- A raised eyebrow that gives a toy robot's face its expression; this is the robot's left one.
- Datum: jaw axis at mid-face; x to the robot's left, y up, z forward.
- It lies on a painted ABS forehead that curves both ways: on the centre line the surface is at z = 31 at y = 37 and z = 27.3 at y = 44.5.
- Two round holes of 2.3 mm run straight back into the forehead at (11, 40.5) and (20, 39).
- The eye's rim below tops out at y = 29, at x = 14.6.
- Children will pick at its edge. It must not turn, lift or feel sharp.
- Indoor use; 60,000 needed a year.

A flat brow would leave a gap on a forehead that curves both ways, and a gap invites fingernails. So the underside follows the forehead's own surface with 0.05 mm left for cement, and the outer face is the same curve moved 2.8 mm forward and 0.7 mm outward.

ABS joins the ABS forehead with solvent cement, and moulding it in colour saves masking a second paint. The cement must reach bare ABS, though: on paint the brow would hold only as well as the paint does, and a child could pick it off. So before the forehead is painted, a mask on two pins in the brow's holes covers the seat to 0.5 mm inside the brow's edge, and keeps the holes clean too. The mould parts along the forehead's curve. The flanks lean 2 degrees, and the outer edges are rounded by 1 mm, so there is little to pick at.

Two pegs of 2.2 mm enter the holes with 0.1 mm of play. They stand 9 mm apart, which fixes the brow's angle while the cement sets. Their tips are chamfered by 0.3 mm to find the holes.

CAD program (build123d, mm):

```python
"""Left brow."""

import math
from bisect import bisect
from functools import cache
from itertools import accumulate
from build123d import *

FRONT, REAR = 1, -1
DRAFT = 1
SKIN_DRAFT = 1.5
LEAD_IN = 0.3
HEAD_ROWS = [(-30, 4, 3.6), (-29.2, 11.5, 10.5), (-26.7, 19.8, 18), (-22.2, 27.8, 25), (-17.4, 32.4, 29.3), (-12.5, 35, 31.6), (-5, 36.3, 32.8), (10, 35.8, 33),
             (26, 34.6, 32.6), (37, 32.6, 31), (44.5, 28, 27.3), (49, 19.5, 19.5), (50.9, 10.5, 10.5), (51.6, 2, 2)]
BROW = [(5.5, 45.2, 2), (7.5, 36, 2), (17.6, 35.3, 8), (25.4, 31.6, 2.5), (29.6, 36.4, 3), (19.8, 44.9, 14)]  # corners with their radii
BROW_T, BROW_PEGS, BROW_PEG_D = 2.8, [(11, 40.5), (20, 39)], 2.2


def tan(angle):
    return math.tan(math.radians(angle))


def grown(outline, by):
    return Face(outline.outer_wire().offset_2d(by, Kind.INTERSECTION)) if by else outline


def drafted(outline, z0, z1, lean=DRAFT, edge=0):
    """The outline, true at z0, drawn to z1. It narrows by lean (widens, if that is negative); edge rounds the far end."""
    way = Vector(0, 0, z1 - z0)
    block = Solid.extrude(Pos(0, 0, z0) * outline, way)
    if lean:
        block = block.draft(block.faces() - block.faces().filter_by(Plane.XY), Plane((0, 0, z0), z_dir=way), lean)
    if edge:
        block = block.fillet(edge, block.faces().sort_by(Axis((0, 0, 0), way))[-1].edges())
    return block


def cone(diameter, z0, z1, lean=DRAFT):
    base, high = Plane((0, 0, z0), x_dir=(0, 1, 0), z_dir=(0, 0, z1 - z0)), abs(z1 - z0)
    return Solid.make_cone(diameter / 2, diameter / 2 - high * tan(lean), high, base) if lean else Solid.make_cylinder(diameter / 2, high, base)


def peg(diameter, root, tip, lean=0):
    """A peg with a chamfered tip."""
    body = cone(diameter, root, tip, lean)
    return body.chamfer(LEAD_IN, None, body.faces().sort_by(Axis((0, 0, 0), (0, 0, tip - root)))[-1].edges())


def half_ring(y, half, depth, fullness, lean, side):
    """Half of a level section: fullness 2 is an ellipse, 4 nearly square. Its flanks lean in from the parting."""
    turns = [k * math.pi / 400 for k in range(401)]
    rises = [abs(math.sin(t)) ** (2 / fullness) if 0 < k < 400 else 0 for k, t in enumerate(turns)]
    fine = [Vector((half - lean * r) * math.copysign(abs(math.cos(t)) ** (2 / fullness), math.cos(t)), y, side * depth * r) for t, r in zip(turns, rises)]
    run = [0, *accumulate((b - a).length for a, b in zip(fine, fine[1:]))]
    spots = [(bisect(run, s := run[-1] * k / 12) - 1, s) for k in range(1, 12)]
    points = [fine[0], *(fine[i] + (fine[i + 1] - fine[i]) * ((s - run[i]) / (run[i + 1] - run[i])) for i, s in spots), fine[-1]]
    ways = [Vector(-lean, 0, way * side * depth).normalized() * (run[-1] / 12) for way in (1, -1)]
    return Edge.make_spline(points, ways, parameters=list(range(13)), scale=False)


def sculpted(rows, fullness, inset=0, side=0, lean=0, count=26):
    """A smooth body through rows, whole or the half on one side; fullness gives each section's by its height."""
    meridian, sections = Edge.make_spline([Vector(half, y, depth) for y, half, depth in rows]), []
    for k in range(count + 1):
        at, way = meridian @ (k / count), meridian % (k / count)
        out = Vector(way.Y, -way.X).normalized()
        half, depth = at.X - inset * out.X, at.Z - inset * out.X
        size = at.Y - inset * out.Y, half, depth, fullness(at.Y), min(tan(lean) * depth / max(out.X, 0.12), 0.3 * half)
        arcs = [half_ring(*size, s) for s in ((side,) if side else (FRONT, REAR))]
        sections.append(Wire(arcs + [Edge.make_line(arcs[0] @ 1, arcs[0] @ 0)] * abs(side)))
    return Solid.make_loft(sections)


@cache
def head_skin(side, inset=0):
    return sculpted(HEAD_ROWS, lambda y: 2.95 + 0.55 * math.tanh((y + 13) / 7) - 0.9 * (max(y, 38) - 38) ** 2 / 185, inset, side, SKIN_DRAFT)


with BuildSketch() as outline:
    Polygon(*(corner[:2] for corner in BROW), align=None)
    for x, y, radius in BROW:
        fillet(outline.vertices().sort_by_distance((x, y, 0))[0], radius)
with BuildPart() as brow:
    add(drafted(grown(outline.face(), 0.4), 14, 36, 2))
    add(Pos(BROW_T / 4, 0, BROW_T) * head_skin(FRONT), mode=Mode.INTERSECT)
    fillet([e for e in brow.edges() if e.bounding_box().min.Z > 15], 1)
    add(Pos(0, 0, 0.05) * head_skin(FRONT), mode=Mode.SUBTRACT)
    for spot in BROW_PEGS:
        add(Pos(*spot) * peg(BROW_PEG_D, 36, 23) & Pos(0, 0, 1) * head_skin(FRONT))

result = brow.part
```
